At a sewer crawler's tail this piece holds the swivelling block of the towing cable, which pulls with up to 880 N. From the hull's rear face, its middle plane and the axles' height: M5 threads lie 21 mm to each side, 25 mm up and 21 mm down; an 18 mm camera window, flush with the face and sprung by an O-ring, lies 24 mm up and must be held in while a 12 mm camera looks out; and a 6 mm wire hole in an 11 mm O-ring recess lies 21 mm left and 2 mm up. The block pivots 19 mm behind and 2 mm up, is 30 mm wide plus a 1 mm bush flange each side, has a 15 mm nose radius and needs a stop 15.5 mm ahead of its pivot; it turns on two hollow pins with 15.03 mm seats from 16.1 to 28 mm off the middle, pressed in with sealing compound, and its wires leave one pin at 21 mm. We need 400 a year, for sewage.

Three jobs meet on the hull's rear face, so one plate does them all. It is 3.5 mm thick, which puts the block's stop where it is asked for. It also presses on the window round a 13 mm opening and covers the wire hole's O-ring.

Two ears stand 32.2 mm apart, leaving 0.1 mm beside each bush flange. Each is 11.9 mm thick, the full length of the pin's seat. That also leaves room for a 6 mm hole from the hull into the left pin, so no wire runs outside.

Strength is ample: at the bore an ear has (32 - 15) x 11.9 = 202 mm², so 440 N gives 2.2 MPa. A straight pull puts 220 N on each of the four screws. These sit 7 mm beyond the ears' edges, so the pull stresses the plate most: 220 x 7 / (11.9 x 3.5² / 6) = 63 MPa in bending, about a third of the 190 MPa that 303 bears at least before it yields.

The fork is milled from solid 303 stainless. That avoids a weld in sewage, and both ears can be bored in line, which the two separate pins need.

The part in build123d (millimetres):

```python
"""Tail fork. x runs forward from the middle axle, so the hull's rear face is at x = -128; y runs left from the middle plane, z up from the axles' height."""

from build123d import *

SIDES = (-1, 1)  # right, left
CLEAR = {1.6: 1.8, 2: 2.4, 2.5: 2.9, 3: 3.4, 4: 4.5, 5: 5.5, 6: 6.6}  # ISO 273 medium
LEAD_IN = 0.4
WIRE_WAY = 6  # drilled ways for six wires
HULL_X = 128
REAR_EYE_Z = 24
TAIL_X, TAIL_Z, TAIL_PLATE = -147, 2, 3.5
TAIL_SCREWS = [(s * 21, TAIL_Z + e * 23) for s in SIDES for e in SIDES]
EAR_IN = 16.1
EAR_OUT = 28
PIN_WAY_Y = 21
SWIVEL_R = 15
PIN_SEAT_D = 15  # wider than the pin's O-ring, which so passes the ear's wire way untouched
DOWN = (Align.CENTER, Align.CENTER, Align.MAX)
CUT = Mode.SUBTRACT


def on_side(s, x=0, y=0, z=0):
    return Pos(x, s * y, z) * Rot(-90 * s, 0, 0)


def fore(x=0, y=0, z=0):
    return Pos(x, y, z) * Plane.YZ.location


def drilled(d, depth):
    Cylinder(d / 2, depth, align=DOWN, mode=CUT)


def seat(d, depth):
    """A bore with a lead-in."""
    drilled(d, depth)
    Cone(d / 2, d / 2 + LEAD_IN, LEAD_IN, align=DOWN, mode=CUT)


def rounded(width, height, radius, grow=0, at=(0, 0)):
    with BuildSketch() as sketch:
        with Locations(at):
            RectangleRounded(width + 2 * grow, height + 2 * grow, radius + grow)
    return sketch.sketch


def pin_bores(x, z):
    """Both ears of a fork, for the pressed hollow pins."""
    with Locations(*[on_side(s, x, EAR_OUT, z) for s in SIDES]):
        seat(PIN_SEAT_D, EAR_OUT)


with BuildPart() as fork:
    with BuildSketch(Plane.XZ):
        with Locations((TAIL_X, TAIL_Z)):
            Circle(SWIVEL_R + 1)
            Rectangle(-HULL_X - TAIL_X, 2 * SWIVEL_R + 2, align=(Align.MIN, Align.CENTER))
    extrude(amount=EAR_OUT, both=True)
    Box(400, 2 * EAR_IN, 60, mode=CUT)
    extrude(Plane.YZ.offset(-HULL_X) * rounded(2 * EAR_OUT, 63, 6, at=(0, 3.5)), -TAIL_PLATE)
    pin_bores(TAIL_X, TAIL_Z)
    with Locations(*[fore(-HULL_X, y, z) for y, z in TAIL_SCREWS]):
        drilled(CLEAR[5], TAIL_PLATE)
    with Locations(fore(-HULL_X, 0, REAR_EYE_Z)):
        drilled(13, TAIL_PLATE)
    with Locations(fore(-HULL_X, PIN_WAY_Y, TAIL_Z)):
        drilled(WIRE_WAY, -HULL_X - TAIL_X)

result = fork.part
```
